- One gear for four places in a robot's wrist drives, so 600 a year.
- Mates, all module 3, 20°: a 96-tooth wheel at 189 mm centres, a 91-tooth wheel at 181.5 mm, and a 30-tooth idler at 90 mm.
- Shaft seat Ø25.016, with a key 8 wide that stands 3 mm out of the shaft and is 22 long.
- Torque 42 Nm lasting, 110 Nm peak, both directions, at about 3,000 rpm in oil.
- Room along the shaft: 30 mm.
- In two places the gear hides the screws of the bearing sleeve behind it. It must come off there with no access from the back.

The centre distances fix 30 teeth: 3 × (30 + 96) / 2 = 189 mm, and likewise for the other two mates. The width is left to me, and I take 28 mm.

At 110 Nm the tooth force is 110 / 0.045 = 2.4 kN. Against the equal idler this gives roughly 700 MPa of contact pressure, too much for soft flanks over a long life. So I use 16MnCr5, hobbed, case-hardened and ground in the bore; the flanks are ground afterwards. Each tooth is 0.06 mm thin for backlash, and 1.5 mm chamfers on the tooth ends lead it into mesh.

The bore is Ø24.984, which leaves 0.032 mm of interference. The gear goes on warm, and a keyway 3.3 mm deep backs up the fit. For removal there are two M8 threads through the gear's body on a 28 mm radius, where a puller can grip from the front.

The model, in FreeCAD:

```python
"""Spur gear."""

import math
import FreeCAD as App
import Part
from FreeCAD import Vector

UP = Vector(0, 0, 1)
LEAD = 1  # lead-in chamfer
SHRINK = 0.016  # a shrink fit's bore under its nominal size
KEY = (8, 7, 4, 3.3)  # width, height, depth in shaft, in hub: DIN 6885
MODULE = 3
BACKLASH = 0.06
TOOTH_LEAD = 1.5
TEETH, WIDTH, BORE = 30, 28, 25
THREAD = 8


def cos(degrees):
    return math.cos(math.radians(degrees))


def sin(degrees):
    return math.sin(math.radians(degrees))


def about_z(z, r, angle):
    return Vector(r * cos(angle), r * sin(angle), z)


def spaced(count, first=0.0):
    return [first + 360 * k / count for k in range(count)]


def spun(corners, start=0):
    """A solid of revolution from corners (r, z), with its seam at the start angle."""
    points = [about_z(z, r, start) for r, z in corners]
    return Part.Face(Part.makePolygon(points + points[:1])).revolve(Vector(0, 0, 0), UP, 360)


def plain(d, z0, z1, lead=LEAD):
    """A diameter from z0 to z1 with both ends chamfered; a negative lead opens a bore."""
    return [(d / 2 - lead, z0), (d / 2, z0 + abs(lead)), (d / 2, z1 - abs(lead)), (d / 2 - lead, z1)]


def involute(a):
    return math.tan(a) - a


def flank(teeth, backlash):
    """Points (radius, angle from the tooth's middle) up the root fillet that the hob's rounded tip leaves, and on up the 20 degree involute."""
    pitch, a, tip = MODULE * teeth / 2, math.radians(20), 0.2 * MODULE
    deep = 1.25 * MODULE - tip
    aside = math.pi * MODULE / 4 + backlash / 2 - deep * math.tan(a) - tip / math.cos(a)
    root = []
    for slope in (0, 20, 40, 55, 65, 70):
        rolled = deep * math.tan(math.radians(slope))
        x, y = rolled + tip * sin(slope), pitch - deep - tip * cos(slope)
        root.append((math.hypot(x, y), 180 / teeth - math.degrees(math.atan2(x, y) - (rolled - aside) / pitch)))
    low, half = root[-1][0], (math.pi * MODULE / 2 - backlash) / (2 * pitch) + involute(a)
    radii = [low + (pitch + MODULE - low) * f for f in (0.2, 0.55, 1)]
    return root, [root[-1], *[(r, math.degrees(half - involute(math.acos(pitch * math.cos(a) / r)))) for r in radii]]


def spline(points):
    curve = Part.BSplineCurve()
    curve.interpolate(points)
    return curve.toShape()


def toothed(teeth, backlash):
    """The outline of a spur gear, with a tooth on x."""
    curves, edges = flank(teeth, backlash), []
    for middle in spaced(teeth):
        rise, fall = [[[about_z(0, r, middle + side * a) for r, a in curve] for curve in curves] for side in (-1, 1)]
        r, a = curves[0][0]
        following = about_z(0, r, middle + 360 / teeth - a)
        edges += [
            spline(rise[0]),
            spline(rise[1]),
            Part.makeLine(rise[1][-1], fall[1][-1]),
            spline(fall[1]),
            spline(fall[0]),
            Part.makeLine(fall[0][0], following),
        ]
    return Part.Face(Part.Wire(edges))


def hub_keyway(bore_d, z0, z1):
    wide, _, _, deep = KEY
    return Part.makeBox(bore_d / 2 + deep, wide, z1 - z0 + 2, Vector(0, -wide / 2, z0 - 1))


def gear_holes():
    """The spur gear, which covers a sleeve's screws, has two threads for a puller."""
    return [Part.makeCylinder(THREAD / 2, WIDTH + 2, about_z(-1, 28, a)) for a in spaced(2, 90)]


tip_r = MODULE * (TEETH + 2) / 2
low_r = tip_r - TOOTH_LEAD

wheel = toothed(TEETH, BACKLASH).extrude(UP * WIDTH)

# the teeth's chamfers, with the seams in a gap between teeth
for z, way in ((0, 1), (WIDTH, -1)):
    corners = [(low_r - 1, z - way), (tip_r + 1, z - way), (tip_r + 1, z + way * (TOOTH_LEAD + 1))]
    wheel = wheel.cut(spun(corners, 180 / TEETH))

bore = spun([(0, 0), *plain(BORE - SHRINK, 0, WIDTH, -LEAD), (0, WIDTH)])
for cutter in [bore, hub_keyway(BORE, 0, WIDTH), *gear_holes()]:
    wheel = wheel.cut(cutter)

result = wheel
Part.show(result)
```
